A bead mill needs 300 connecting rods a year to link its crank, of 16 mm throw, to a slider that shakes the sample tubes at up to 2,100 rpm. The two pivots are 100 mm apart. At the crank sits a 6201 ball bearing (12 x 32 x 10 mm), centred on the rod's middle plane, with the crank's web 8 mm behind that plane and free room in front. At the slider, an oil-filled bush (12 x 18 x 12 mm) swings 9° each way on a pin, in a fork 15.5 mm wide whose roof is 17 mm above the pin and runs into the sides with 5.5 mm radii; the rod should find its own plane there. The force alternates between 1,400 N pull and push, for 800 hours in all.

Whatever the rod weighs is shaken too, so it is milled from 7075-T6, a light and strong aluminium. The smallest section is beside the bush, with two walls of 4 x 13 mm: 1,400 / 104 = 13 MPa on average, which leaves a wide margin for a load that reverses all the time. The shank is 16 x 13 mm and runs into both eyes with 20 mm radii.

At 13 mm thick, the small end has 1.25 mm to spare on each side of the fork, but only 1.04 mm at its top, 13 mm above the pin, where the roof's radii begin to close in. By that much it can slide along its pin and take up errors in line between crank and slider.

The big end is 15.5 mm thick, to hold the bearing between a 1.5 mm lip and a circlip. The extra thickness is all in front, because the web behind leaves only 1.5 mm. Its bore is 31.97 mm: aluminium grows more than the steel ring as it warms, and a looser ring would creep. A wall of 4.5 mm surrounds it.

The model, in build123d:

```python
"""Rod. The origin is the middle of the crank's bearing; x runs to the slider's pin, and z points back to the crank's web."""

from build123d import *

ROD_L = 100
ROD_T = 13
ROD_BOSS = (24, -9)
BIG_BORE, BIG_D, BIG_W, BIG_LIP, BIG_GROOVE = 31.97, 32, 10, 28, (33.7, 1.3)  # P7, for a bearing 6201 C3 in aluminium; DIN 472, 32
SMALL_BORE, SMALL_BUSH = 17.98, (12, 18, 12)  # the bush floats along the wrist pin, so that the rod finds its own plane
LEAD_IN = 0.5
SUB = Mode.SUBTRACT


def holes(places, d, plane=Plane.XY, depth=400):
    """Cuts holes into the current part, to both sides of the plane."""
    with Locations(*[plane.location * Pos(p) for p in places]):
        Cylinder(d / 2, 2 * depth, mode=SUB)


def rod_outline():
    with BuildSketch() as s:
        SlotCenterPoint((ROD_L / 2, 0), (0, 0), 16)
        Circle(BIG_D / 2 + 4.5)
        with Locations((ROD_L, 0)):
            Circle(SMALL_BUSH[1] / 2 + 4)
        fillet(s.vertices().filter_by(lambda v: abs(abs(v.Y) - 8) < 0.01), 20)
    return s.sketch


(step, face), (groove_d, groove_w) = ROD_BOSS, BIG_GROOVE
with BuildPart() as p:
    extrude(Pos(0, 0, face) * rod_outline(), amount=ROD_T / 2 - face)
    with Locations((step, 0, -ROD_T / 2)):
        Box(2 * ROD_L, ROD_L, ROD_T, align=(Align.MIN, Align.CENTER, Align.MAX), mode=SUB)
    holes([(0, 0)], BIG_BORE, Plane.XY.offset(BIG_W / 2 - ROD_T), ROD_T)
    chamfer(p.faces().sort_by(Axis.Z)[0].inner_wires()[0].edges(), LEAD_IN)
    holes([(0, 0)], groove_d, Plane.XY.offset(-(BIG_W + groove_w) / 2), groove_w / 2)
    holes([(0, 0)], BIG_LIP)
    holes([(ROD_L, 0)], SMALL_BORE)

result = p.part
```
